The closed front of a drone motor's rotor takes the propeller and joins it to the shaft and the magnet ring. Heights are from the ring's front face, positive towards the propeller. The ring is 45 mm outside and 43.1 mm inside. It holds 24 evenly spaced magnets, 3.9 × 15 mm, with front ends at -1.1 mm.

The shaft's seat is 6.53 mm; its 7.9 mm collar spans 5.4 to 6.6 mm, below the propeller's face. The propeller has four M3 screws on a 12 mm circle. The front bearing's inner ring, 8.2 mm across, ends at -0.3 mm and is clamped with 830 N. Inside stand a 15.98 mm column up to -0.1 mm, a 40 mm core up to -1.1 mm, and coils between radii 11 and 19.1 mm up to 2.4 mm. Loads are 0.6 N m and 30 N of thrust at 8,900 rpm, in rain. 3,000 a year.

Everything that must run true, the shaft bore, spigot and bearing land, is turned in one chucking from 6061-T6 bar. Holes and magnet pockets are milled, and black anodising protects it.

The face is closed and 1.5 mm thick. The propeller holes are blind with 4.5 mm of thread, and 0.7 mm of metal stays under the drill points, so neither water nor a long screw gets in. The seat lies 0.2 mm above the collar, so the propeller bears on the boss.

An 8 mm land touches only the bearing's inner ring; at 830 N it carries about 49 MPa. A skirt round the column's top shields the bearing.

The 43.08 mm spigot is bonded in the ring. Fingers 8 mm long run on from it, with 4.0 mm pockets and flared mouths that space the magnets without a jig. They clear the core by 0.4 mm. Two outside grooves add cooling surface.

The model, in CadQuery:

```python
"""Rotor cap. Closed face with the propeller seat; z = 0 is the shoulder that meets the ring."""

import math
import cadquery as cq

BODY_D = 45
GROOVE_DEPTH = 1.2  # cooling grooves
EDGE = 0.1  # edge break; makes the seam between ring and cap
LEAD_IN = 0.3  # chamfer of seats and spigots
M3 = 3
M3_CORE = 2.5
M3_MOUTH = 3.4
DRILL_POINT = 140
STATOR_D = 40
RING_BORE = 43.1
POLES = 24
MAGNET_W = 3.9
LAND_D = 8  # the hub touches the bearing's inner ring only
CAP_LAND, CAP_GROOVE, CAP_FIN, CAP_GROOVES = 1.3, 1, 1, 2
CAP_H, CAP_CHAMFER = 5.5, 0.5
BOSS_D, BOSS_H, BOSS_SLOPE, BOSS_R = 16, 1.3, 60, 0.8
BOSS_FOOT_D = BOSS_D + 2 * BOSS_H / math.tan(math.radians(BOSS_SLOPE))
SEAT_H = CAP_H + BOSS_H
PROP_CIRCLE = 12
PROP_THREAD, PROP_DRILL = 4.5, 5.3  # blind, so that no water gets in
COLLAR_BORE, COLLAR_SINK, COLLAR_MOUTH = 8, 0.2, 0.2
CAP_WALL, CAP_BORE, CAP_R = 1.5, 40.8, 1
SPIGOT_D, SPIGOT_L = RING_BORE - 0.02, 1.1  # bonded in the ring
FINGER_L, MAGNET_PLAY = 8, 0.1  # fingers guide each magnet over more than half of its length
HUB_D, HUB_BORE, HUB_Z = 18.8, 6.5, 0.3
SKIRT_BORE, SKIRT_L = 16.8, 0.3  # shields the front bearing, 0.8 above the stack; level with the hub's land
COLLAR_T = 1.2
COLLAR_FLOOR = SEAT_H - COLLAR_SINK - COLLAR_T  # in the cap
CAP_GROOVE_Z = [CAP_LAND + k * (CAP_GROOVE + CAP_FIN) for k in range(CAP_GROOVES)]


def corner(x, y):
    """Selects the vertex of a sketch that lies at this spot."""
    return cq.selectors.NearestToPointSelector((x, y, 0))


def point_depth(d):
    """The length of a drill's cone."""
    return d / 2 / math.tan(math.radians(DRILL_POINT / 2))


def tapped_hole(thread, drilled):
    """The room of a blind, countersunk M3 hole that goes down from z = 0."""
    return (
        cq.Workplane("XZ")
        .polyline([(0, 0), (0, -drilled - point_depth(M3_CORE)), (M3_CORE / 2, -drilled), (M3_CORE / 2, -thread), (M3 / 2, -thread),
                   (M3 / 2, (M3 - M3_MOUTH) / 2), (M3_MOUTH / 2, 0)])
        .close()
        .revolve(360, (0, 0, 0), (0, 1, 0))
    )


tip, ceiling, side = -SPIGOT_L - FINGER_L, CAP_H - CAP_WALL, (MAGNET_W + MAGNET_PLAY) / 2
outline = [(HUB_BORE / 2, -SKIRT_L), (LAND_D / 2, -SKIRT_L), (LAND_D / 2, HUB_Z),
           (SKIRT_BORE / 2, HUB_Z), (SKIRT_BORE / 2, -SKIRT_L), (HUB_D / 2, -SKIRT_L),
           (HUB_D / 2, ceiling), (CAP_BORE / 2, ceiling), (CAP_BORE / 2, tip), (SPIGOT_D / 2, tip), (SPIGOT_D / 2, 0),
           (BODY_D / 2, 0), (BODY_D / 2, CAP_H), (BOSS_FOOT_D / 2, CAP_H), (BOSS_D / 2, SEAT_H),
           (COLLAR_BORE / 2, SEAT_H), (COLLAR_BORE / 2, COLLAR_FLOOR), (HUB_BORE / 2, COLLAR_FLOOR)]
section = (
    cq.Sketch()
    .polygon(outline + outline[:1])
    .push([((BODY_D - GROOVE_DEPTH) / 2, z + CAP_GROOVE / 2) for z in CAP_GROOVE_Z])
    .rect(GROOVE_DEPTH, CAP_GROOVE, mode="s")
    .reset()
    .vertices(corner(HUB_D / 2, ceiling) + corner(CAP_BORE / 2, ceiling)).fillet(CAP_R).reset()
    .vertices(corner(BOSS_FOOT_D / 2, CAP_H)).fillet(BOSS_R).reset()
    .vertices(corner(BODY_D / 2, CAP_H)).chamfer(CAP_CHAMFER).reset()
    .vertices(corner(COLLAR_BORE / 2, SEAT_H)).chamfer(COLLAR_MOUTH).reset()
    .vertices(corner(SPIGOT_D / 2, tip) + corner(HUB_BORE / 2, COLLAR_FLOOR)).chamfer(LEAD_IN).reset()
    .vertices(corner(BODY_D / 2, 0)).chamfer(EDGE).reset()
)
# the grooves are centred on their depth, so their outer side is flush with the body
section_x = (BODY_D - GROOVE_DEPTH) / 2
cap = cq.Workplane("XZ").placeSketch(section).revolve(360, (0, 0, 0), (0, 1, 0))

# a pocket with a flared mouth for each magnet leaves the fingers
half = [(side, -SPIGOT_L), (side, tip + LEAD_IN), (side + LEAD_IN, tip)]
pocket = (
    cq.Workplane("YZ")
    .workplane(offset=STATOR_D / 2)
    .polyline([(-y, z) for y, z in half[::-1]] + half)
    .close()
    .extrude((BODY_D - STATOR_D) / 2)
    .val()
)
cap = cap.cut(cq.Workplane("XY").polarArray(0, 0, 360, POLES).eachpoint(lambda loc: pocket.moved(loc)))

prop_hole = tapped_hole(PROP_THREAD, PROP_DRILL).val()
cap = cap.cut(
    cq.Workplane("XY", origin=(0, 0, SEAT_H))
    .polarArray(PROP_CIRCLE / 2, 0, 360, 4)
    .eachpoint(lambda loc: prop_hole.moved(loc))
)

result = cap
```
